- Covers a 28 mm motor between a spindle's barrel and a cap that carries the cable socket.
- Barrel below: 34 mm across, with a male thread M32 × 0.75, right-hand, 6 mm long.
- Cap above: 36 mm across, with a male thread of the same size and length. Its hand may be chosen to suit this part.
- The faces of barrel and cap are 48 mm apart when closed.
- Four thin leads join cap and motor, and are plugged in before closing. They must not be wound up, so the cap can't turn.
- No load beyond handling; splashes of adhesive, wiped off.
- 150 a year; the tool it belongs to is weighed closely.

The cap can't be screwed on, because its leads would twist. The sleeve turns instead, as a turnbuckle: its lower thread is right-handed and its upper thread left-handed, so one movement draws barrel and cap together while neither turns.

It carries no load, so it is acetal, which is light and wipes clean. A mould would need two unscrewing cores of opposite hand, which 150 a year don't pay for. It is turned from bar.

The tube is 48 mm long and 35.5 mm across. That leaves 1.75 mm of wall over the M32 threads and keeps it within the cap's outline. Each thread is 7.5 mm deep, 1.5 mm more than the neighbour's, so the faces close before the threads bottom. The middle stays at the thread's core, 31.25 mm, which clears the motor by 1.6 mm all round.

The part in FreeCAD (millimetres):

```python
"""Motor sleeve. A turnbuckle: its upper thread is left-handed, so that it draws the cap down without twisting the leads."""

import FreeCAD as App
import Part
from FreeCAD import Vector

EDGE = 0.3  # broken edge
SLEEVE_Z = 192
CAP_Z = 240
SLEEVE_D = 35.5
FINE = 0.75
SLEEVE_THREAD, SLEEVE_THREAD_L, SLEEVE_L = 32, 6, CAP_Z - SLEEVE_Z

SLEEVE_CORE, SLEEVE_TAP_L = SLEEVE_THREAD - FINE, SLEEVE_THREAD_L + 1.5

sleeve = Part.makeCylinder(SLEEVE_D / 2, SLEEVE_L)
sleeve = sleeve.makeChamfer(EDGE, [e for e in sleeve.Edges if isinstance(e.Curve, Part.Circle)])

sleeve = sleeve.cut(Part.makeCylinder(SLEEVE_CORE / 2, SLEEVE_L))
for z in (0, SLEEVE_L - SLEEVE_TAP_L):
    sleeve = sleeve.cut(Part.makeCylinder(SLEEVE_THREAD / 2, SLEEVE_TAP_L, Vector(0, 0, z)))

result = sleeve
Part.show(result)
```
